A telescope axis is driven by this worm, 400 a year, which turns a hard-anodised aluminium wheel of 270 teeth, module 0.7, 20 degree pressure angle and 12 mm width, at 101.5 mm between axes, and must hold the axis when power fails. From the worm's middle, two angular contact bearings of 8 mm bore and 7 mm width begin 37 mm out on each side, with inner rings 13 mm across at the narrow end, and on one side a 6 mm bore belt pulley is centred at 58 mm, ends at 68 mm and has its set screw at 65.5 mm. Springs sink the worm 0.15 mm deeper than nominal into the lapped wheel; peak thrust is 950 N at 1.2 N m, greased, and lead error and run-out together must stay under 3 µm.

Holding without power asks for a low lead angle. One right-hand start of module 0.7 on a 14 mm pitch diameter gives atan(0.7/14) = 2.9 degrees, against about 7 degrees of friction angle.

Brass C360 runs well against a hard-anodised wheel and cuts to a fine finish. Journals and thread are turned in one chucking, the journals are ground, and the thread is lapped running on them, because 3 µm leaves nothing for a second clamping.

Since the springs sink it 0.15 mm, crest and root are cut that much lower, to 15.1 and 11.95 mm. The usual clearance remains and only the flanks bear.

The thread is 28 mm long, over twelve pitches. Necks of 11 mm keep the shaft stiff and form the bearing shoulders. The journals are 8.006 mm, a light press. A 6 mm stub with a flat 0.5 mm deep takes the pulley's set screw.

The part in build123d (millimetres):

```python
"""Worm. Single start, right hand. Lapped with its wheel, and passed only under 3 um of lead error and run-out together (7 arcsec)."""

import math
from build123d import *

LEAD_IN = 0.5
MODULE = 0.7
PRESSURE = 20
WORM_D = 14
WORM_THREAD_L = 28
WORM_CHAMFER = 1.6
WORM_NECK = 11
WORM_JOURNAL = 8
WORM_STUB = 6
WORM_SINK = 0.15  # the springs sink the worm into the lapped wheel; its tips and roots are cut so much lower, and only the flanks bear
WORM_LEAD = math.pi * MODULE
WORM_BEARING_W = 7
WORM_BEARING_AT = 37
BELT_W = 9
BELT_X = 58
PULLEY_W = BELT_W + 1
PULLEY_HUB_L = 5


def outline(*corners):
    """A face from corners (x, y, fillet, radius of the arc that leads to the next corner)."""
    corners = [(*c, 0, 0)[:4] for c in corners]
    with BuildSketch(mode=Mode.PRIVATE) as shape:
        with BuildLine():
            for a, b in zip(corners, corners[1:] + corners[:1]):
                RadiusArc(a[:2], b[:2], a[3]) if a[3] else Line(a[:2], b[:2])
        make_face()
        for x, y, r, _ in corners:
            if r:
                fillet(shape.vertices().sort_by_distance((x, y, 0))[0], r)
    return shape.sketch


def prism(shape, axis, start, end, mode=Mode.ADD):
    """A sketch, drawn in the other two coordinates, drawn out along an axis."""
    plane = {"X": Plane.YZ.offset(start), "Y": Plane.XZ.offset(-start), "Z": Plane.XY.offset(start)}[axis]
    extrude(plane * shape, amount=end - start, dir=[axis == a for a in "XYZ"], mode=mode)


def rounded(x0, x1, y0, y1, r=0):
    return outline((x0, y0, r), (x1, y0, r), (x1, y1, r), (x0, y1, r))


def section(profile):
    """A face from corners (radius, z, chamfer); a negative chamfer is a radius."""
    corners = []
    for before, (r, z, *edge), after in zip(profile[-1:] + profile, profile, profile[1:] + profile[:1]):
        if edge and edge[0] > 0:
            corners += [(r + (p[0] - r) * edge[0] / math.dist(p[:2], (r, z)), z + (p[1] - z) * edge[0] / math.dist(p[:2], (r, z))) for p in (before, after)]
        else:
            corners.append((r, z, -edge[0] if edge else 0))
    return outline(*corners)


def turned(profile):
    revolve(Plane.XZ * section(profile), Axis.Z)


WORM_BEARING_END = WORM_BEARING_AT + WORM_BEARING_W
WORM_TIP = BELT_X + PULLEY_W / 2 + PULLEY_HUB_L
WORM_SEAT_R = WORM_JOURNAL / 2 + 0.003  # a light press in the bearings
WORM_CREST, WORM_ROOT = WORM_D / 2 + MODULE - WORM_SINK, WORM_D / 2 - 1.25 * MODULE - WORM_SINK
WORM_HALF = [(WORM_CREST, WORM_THREAD_L / 2, WORM_CHAMFER), (WORM_NECK / 2, WORM_THREAD_L / 2), (WORM_NECK / 2, WORM_BEARING_AT, 0.3), (WORM_SEAT_R, WORM_BEARING_AT), (WORM_SEAT_R, WORM_BEARING_END, LEAD_IN)]
WORM_BLANK = [(0, -WORM_BEARING_END), *[(r, -z, *c) for r, z, *c in WORM_HALF[::-1]], *WORM_HALF, (WORM_STUB / 2 - 0.01, WORM_BEARING_END), (WORM_STUB / 2 - 0.01, WORM_TIP, LEAD_IN), (0, WORM_TIP)]
SET_SCREW_X = WORM_TIP - PULLEY_HUB_L / 2

slope, out = math.tan(math.radians(PRESSURE)), WORM_CREST + 0.1
gap = [(r, s * (WORM_LEAD / 4 + (r - WORM_D / 2) * slope)) for r, s in ((WORM_ROOT, -1), (out, -1), (out, 1), (WORM_ROOT, 1))]
turn = Solid.sweep((Plane.XZ * outline(*gap)).face(), Wire([Edge.make_helix(WORM_LEAD, WORM_LEAD, WORM_D / 2)]), is_frenet=True)
turns = math.ceil(WORM_THREAD_L / 2 / WORM_LEAD) + 1
with BuildPart() as worm:
    turned(WORM_BLANK)
    for k in range(-turns, turns):
        add(Pos(0, 0, k * WORM_LEAD) * turn, mode=Mode.SUBTRACT, clean=False)
    prism(rounded(-4, 4, SET_SCREW_X - 4, WORM_TIP), "X", WORM_STUB / 2 - 0.5, WORM_STUB, Mode.SUBTRACT)

result = worm.part
```
